This is the fixed axle of a driven robot wheel with a motor in its hub; 3,200 are needed a year. All distances run outward from the back of the 6 mm carrier plate that holds it, which has a 20 mm hole and four countersunk M5 holes on a 20 mm radius. The stator seats at 12 mm on a 54 mm pilot, with three M4 threads on a 32 mm radius that face the plate. Two 20 × 37 × 9 mm bearings start at 18 mm and are kept on by a circlip; a cap closes the hub at 40.5 mm, and motor parts leave a radius of 39 mm behind the stator's seat. The tread's middle is at 33.5 mm and carries 454 N at rest and up to 900 N under braking, while the motor's reaction reaches 12 N m.

Except for the screw holes, everything is round and on one axis, so I turn it from C45 and blacken it.

A 19.94 mm spigot finds the plate's hole. A 76 mm flange, 6 mm thick, lies on the plate and takes the stator on its other side. The stator's screws enter from the plate side, so their heads are countersunk into the flange; proud heads would keep it off the plate. The four M5 threads go through flange and pilot, 7.5 mm in all. At 12 N m each of these screws sees 12 / 0.02 / 4 = 150 N.

A 24 mm neck forms the bearings' shoulder at 18 mm. The seat is 20.01 mm for a light press, with a circlip groove at 36 mm, and ends at 39.5 mm, clear of the cap.

Bending stress is greatest where the seat begins: 900 N × 15.5 mm over 736 mm³, with the 10 mm bore, is 19 MPa.

CAD program (CadQuery, mm):

```python
"""Wheel axle."""

import cadquery as cq

CARRIER_T = 6
WHEEL_BEARING, WHEEL_BEARING_AT = (20, 37, 9, 25), 18  # 6904: bore, outside, width, over the inner ring
FLANGE_R, FLANGE_TOP, STATOR_PILOT_R, AXLE_END = 38, 12, 27, 39.5
AXLE_SCREW_R, STATOR_SCREW_R = 20, 32
SHAFT_TIGHT = 0.01
CLEAR = {3: 3.4, 4: 4.5, 5: 5.5, 6: 6.6, 8: 8.5, 12: 13}

BEARINGS_END = WHEEL_BEARING_AT + 2 * WHEEL_BEARING[2]


def make_axle():
    seat, pilot, step = (WHEEL_BEARING[0] + SHAFT_TIGHT) / 2, STATOR_PILOT_R - 0.03, FLANGE_TOP + 1.5
    profile = [
        (5, 1), (9.47, 1), (9.97, 1.5), (9.97, CARRIER_T),
        (FLANGE_R, CARRIER_T), (FLANGE_R, FLANGE_TOP),
        (pilot, FLANGE_TOP), (pilot, step - 0.5), (pilot - 0.5, step),
        (12, step), (12, WHEEL_BEARING_AT), (seat, WHEEL_BEARING_AT),
        (seat, BEARINGS_END), (9.5, BEARINGS_END), (9.5, BEARINGS_END + 1.3), (seat, BEARINGS_END + 1.3),  # DIN 471, 20 mm
        (seat, AXLE_END - 0.6), (seat - 0.6, AXLE_END), (5, AXLE_END),
    ]
    axle = cq.Workplane("XZ").polyline(profile).close().revolve(360, (0, 0), (0, 1))

    # Both sets of screws enter from the underside of the flange
    underside = cq.Workplane(cq.Plane(origin=(0, 0, CARRIER_T), xDir=(1, 0, 0), normal=(0, 0, -1)))
    axle = (
        axle.copyWorkplane(underside)
        .polarArray(AXLE_SCREW_R, 45, 360, 4)
        .hole(5, step - CARRIER_T)
    )
    # For the head of ISO 10642
    return (
        axle.copyWorkplane(underside)
        .polarArray(STATOR_SCREW_R, 0, 360, 3)
        .cskHole(CLEAR[4], 2 * 1.12 * 4, 90, FLANGE_TOP - CARRIER_T)
    )


result = make_axle()
```
